- Fixed bracket between a swivelling root block and the clamp that holds a finger drive's rod.
- Datum: foot of the swivel axis; distances are forward, then up.
- Root: a fork with a 5.4 mm gap, closed by two M3 screws at (11, 3.8) and (11, 17.7). The fork's floor is at 7.7 forward.
- Tip: two cheeks, held by M2 screws at (43.5, 14.2) and (55.9, 2.0). The clamp's jaws begin 2.9 mm beyond the line through these two.
- Load: 10 N at a point (102.5, −11), either upward and square to a rod that slopes down by 27°, or sideways.
- A cable tie has to pass round the top edge.
- A camera films the finger from the side, so the bracket should hide little.
- 50 a year, indoors.

All the interfaces lie in one plane, so the arm is a flat plate. Clear acrylic hides least from the camera, and a laser cuts it without tooling. The sheet is 5 mm, extruded and gauged: with 0.15 mm of thickness scatter it still enters the 5.4 mm fork, which the screws then close. Cast sheet scatters far more and may not go in.

The outline is a taut line round the four holes, with radii of 3.2 mm at the root and 2.7 mm at the tip. That leaves 1.6 mm of wall outside every hole and keeps the tip 0.2 mm off the jaws. Two triangular windows turn the plate into a truss with outer bars of 5.1 to 5.6 mm and a 4.8 mm diagonal. The top bar takes the cable tie.

Acrylic cracks from sharp corners, so the windows have 2 mm radii, and 1.2 mm at their narrow points. A sideways 10 N is the worst case, an estimated 26 MPa against about 70 at break; to be tested. The screw holes are drilled.

The model, in CadQuery:

```python
"""Arm. From the foot of the swivel axis, x runs backward, so that forward is -x, and y runs up; z runs through the sheet."""

import math
import cadquery as cq

ARM_T = 5
M2_HOLE = 2.2
M3_HOLE = 3.2
ROOT_HOLES = [(-11, 3.8), (-11, 17.7)]
ROOT_EYE, TIP_EYE, ARM_BAR = 3.2, 2.7, 2.4
ARM_CORNER, ARM_POINT = 2, 1.2  # the windows are rounded against cracks, most where they are stressed
ROD_TILT = 27
ROD_AT = (-45.5, 18)
CLAMP_HOLES = [(0, -4.3), (-16.5, -9.5), (-16.5, 4)]


def step(point, length, angle):
    return point[0] + length * math.cos(math.radians(angle)), point[1] + length * math.sin(math.radians(angle))


def on_rod(along, above):
    """A point of the clamp, in the arm's plane."""
    return step(step(ROD_AT, along, ROD_TILT), above, ROD_TILT + 90)


def tangent(a, b):
    """Heading and length of the straight from one round (x, y, radius) to the next; a negative radius is passed clockwise."""
    dx, dy, dr = (q - p for p, q in zip(a, b))
    length = math.sqrt(dx * dx + dy * dy - dr * dr)
    return math.degrees(math.atan2(dy, dx) - math.atan2(dr, length)), length


TIP_HOLES = [on_rod(*hole) for hole in CLAMP_HOLES[:2]]
ARM_EYES = [(*ROOT_HOLES[0], ROOT_EYE), (*ROOT_HOLES[1], ROOT_EYE), *[(*hole, TIP_EYE) for hole in TIP_HOLES]]


def outline_round(rounds):
    """The closed taut line about these rounds, taken anticlockwise."""
    headings = [tangent(a, b)[0] for a, b in zip(rounds, rounds[1:] + rounds[:1])]
    outline = cq.Workplane("XY").moveTo(*step(rounds[0], rounds[0][2], headings[-1] - 90))
    for k, (x, y, r) in enumerate(rounds):
        following = rounds[(k + 1) % len(rounds)]
        start, turn = headings[k - 1] - 90, (headings[k] - headings[k - 1]) % 360
        outline = outline.threePointArc(
            step((x, y), r, start + turn / 2), step((x, y), r, start + turn)
        ).lineTo(*step(following, following[2], headings[k] - 90))
    return outline.close()


ARM_HOLES = [*[(hole, M3_HOLE) for hole in ROOT_HOLES], *[(hole, M2_HOLE) for hole in TIP_HOLES]]

low, high = ROOT_HOLES
apex, tip = TIP_HOLES
arm = outline_round(ARM_EYES).extrude(ARM_T)
for corners in ((apex, low, high), (low, apex, tip)):
    window = cq.Workplane("XY").polyline(corners).close().offset2D(-ARM_BAR, "intersection").extrude(ARM_T)
    for corner, radius in zip(corners, (ARM_POINT, ARM_CORNER, ARM_CORNER)):
        nearest = cq.selectors.NearestToPointSelector((*corner, ARM_T / 2))
        window = window.edges("|Z").edges(nearest).fillet(radius)
    arm = arm.cut(window)
for centre, d in ARM_HOLES:
    arm = arm.cut(cq.Workplane("XY").moveTo(*centre).circle(d / 2).extrude(ARM_T))

result = arm
```
